Under a robot's forearm a turning nut and an access hole need a light cover. The datum is the chassis underside at the shaft's axis, x toward the elbow, depths downward.

The nut's flange is 54 mm across and reaches 7 mm down with its screws. The nut, 32.5 mm across, turns down to 26 mm, and a 28 mm stop ring on it ends at 31 mm. A 32 mm tool hub rises against that ring. The 10 mm access hole is at x = 57.7. M3 threads lie on a 34 mm radius at 90°, 180° and 270°.

When the elbow folds to its stop, another arm passes at the cover's level. Its flank then lies along a line from (72, 17) to (0, 60), and on the other side along the mirror image. The stop is sprung, and as it gives way the flank comes another 2 mm nearer. Moulds may have no slides. 1,000 a year, indoors.

The cover keeps fingers and dirt out and carries nothing, so a 2 mm PC-ABS moulding is enough. All its walls lean so that it draws straight off the mould.

A dish 78 mm across and 13 mm deep leaves 4 mm under the flange's screws. From it a 48 mm snout goes down to 30 mm, with over 5 mm around the turning nut. Its 34 mm opening lets the hub meet the stop ring, which stands 1 mm proud.

A tail, 34 mm wide at its end, runs to x = 71 and covers the access hole. Square corners there would pass the folding arm by only about 0.5 mm as it meets its stop, and be struck as the stop gives way; rounded to 10 mm they clear it by 4, and by about 2 with the stop pressed in.

At each screw the side wall steps inward and leaves a 2 mm ledge against the chassis. The channel is open below, so a driver reaches the screw straight on and the mould needs no slide.

The part in CadQuery (millimetres):

```python
"""Belly cover. z points up; the shaft's axis is at x = -175, and the chassis underside at z = 241."""

import math
import cadquery as cq


def polar(r, angle, centre=(0, 0)):
    return centre[0] + r * math.cos(math.radians(angle)), centre[1] + r * math.sin(math.radians(angle))


OUTER_LINK = 175
QUILL = (-OUTER_LINK, 0)
CHASSIS_LOW = 241
BELLY_CORNER_R = 1
BELLY_D, BELLY_H, SNOUT_D, SNOUT_LOW, BELLY_TAIL, BELLY_WALL = 78, 13, 48, 211, (-104, 17, 10, 7), 2  # tail: end, half width, depths
FLANGE_HUB_D = 32
BELLY_TAPS_R, BELLY_TAPS_AT = 34, (90, 180, 270)


def polygon(points, rounds):
    """A closed outline; rounds gives corners by their number and a radius."""
    s = cq.Sketch().polygon([*points, points[0]])
    for k, r in rounds.items():
        s = s.vertices(cq.selectors.NearestToPointSelector((*points[k], 0))).fillet(r).reset()
    return s


def belly_tail(wall):
    """The tail under the access hole, with a sloping floor."""
    end, half, deep, shallow = BELLY_TAIL
    outline = polygon(
        [(QUILL[0], -half - 3 + wall), (end - wall, wall - half), (end - wall, half - wall), (QUILL[0], half + 3 - wall)],
        {1: 10 - wall, 2: 10 - wall},
    )
    side = (
        cq.Workplane("XZ")
        .polyline([
            (QUILL[0] - 1, CHASSIS_LOW + 1),
            (QUILL[0] - 1, CHASSIS_LOW - deep - 2 + wall),
            (end + 1, CHASSIS_LOW - shallow + wall),
            (end + 1, CHASSIS_LOW + 1),
        ])
        .close()
        .extrude(40, both=True)
    )
    # drawn upward with its draft, then turned over to hang from the chassis
    tail = (
        cq.Workplane("XY", origin=(0, 0, CHASSIS_LOW))
        .placeSketch(outline)
        .extrude(BELLY_H - wall, taper=2)
        .rotate((0, 0, CHASSIS_LOW), (1, 0, CHASSIS_LOW), 180)
        .intersect(side)
    )
    if wall:
        tail = tail.faces("<Z").edges().fillet(BELLY_CORNER_R)
    return tail


def screw_pocket(angle, wall):
    """A slot running outward from a screw, 1 degree wider on each side toward its foot."""
    top = CHASSIS_LOW - (0 if wall else BELLY_WALL)
    foot = SNOUT_LOW + 8
    length = 0.5 * BELLY_TAPS_R
    w = 7.5 + 2 * wall
    foot_w = w + 2 * (top - foot) * math.tan(math.radians(1))
    return (
        cq.Workplane("XY", origin=(*polar(1.25 * BELLY_TAPS_R, angle, QUILL), foot))
        .slot2D(length + foot_w, foot_w, angle)
        .workplane(offset=top - foot)
        .slot2D(length + w, w, angle)
        .loft(ruled=True)
    )


def belly_body(wall):
    """The cover's outside, or the room within a wall: a dish with a snout, and a tail under the access hole."""
    r, snout, low = BELLY_D / 2 - wall, SNOUT_D / 2 - wall, CHASSIS_LOW - BELLY_H + wall
    section = polygon(
        [(0, SNOUT_LOW + wall), (snout, SNOUT_LOW + wall), (snout + 0.4, low), (r - 0.5, low), (r, CHASSIS_LOW), (0, CHASSIS_LOW)],
        {1: 2.5 - wall, 2: BELLY_CORNER_R + wall, 3: 4 - wall},
    )
    body = (
        cq.Workplane("XZ", origin=(*QUILL, 0))
        .placeSketch(section)
        .revolve(360, (0, 0, 0), (0, 1, 0))
        .union(belly_tail(wall))
    )
    for angle in BELLY_TAPS_AT:
        body = body.cut(screw_pocket(angle, wall))
    if wall:
        # the round end of each pocket on the dish's floor; the fillet runs on along the pocket's sides
        ends = [
            body.edges(cq.selectors.NearestToPointSelector((*polar(BELLY_TAPS_R - 4, angle, QUILL), low))).val()
            for angle in BELLY_TAPS_AT
        ]
        body = body.newObject(ends).fillet(BELLY_CORNER_R)
    return body


hub_hole = cq.Workplane("XY", origin=(*QUILL, SNOUT_LOW)).circle((FLANGE_HUB_D + 2) / 2).extrude(BELLY_WALL)
screw_holes = (
    cq.Workplane("XY", origin=(0, 0, CHASSIS_LOW - BELLY_WALL))
    .pushPoints([polar(BELLY_TAPS_R, angle, QUILL) for angle in BELLY_TAPS_AT])
    .circle(3.4 / 2)
    .extrude(BELLY_WALL)
)

cover = belly_body(0).cut(belly_body(BELLY_WALL)).cut(hub_hole).cut(screw_holes)

result = cover
```
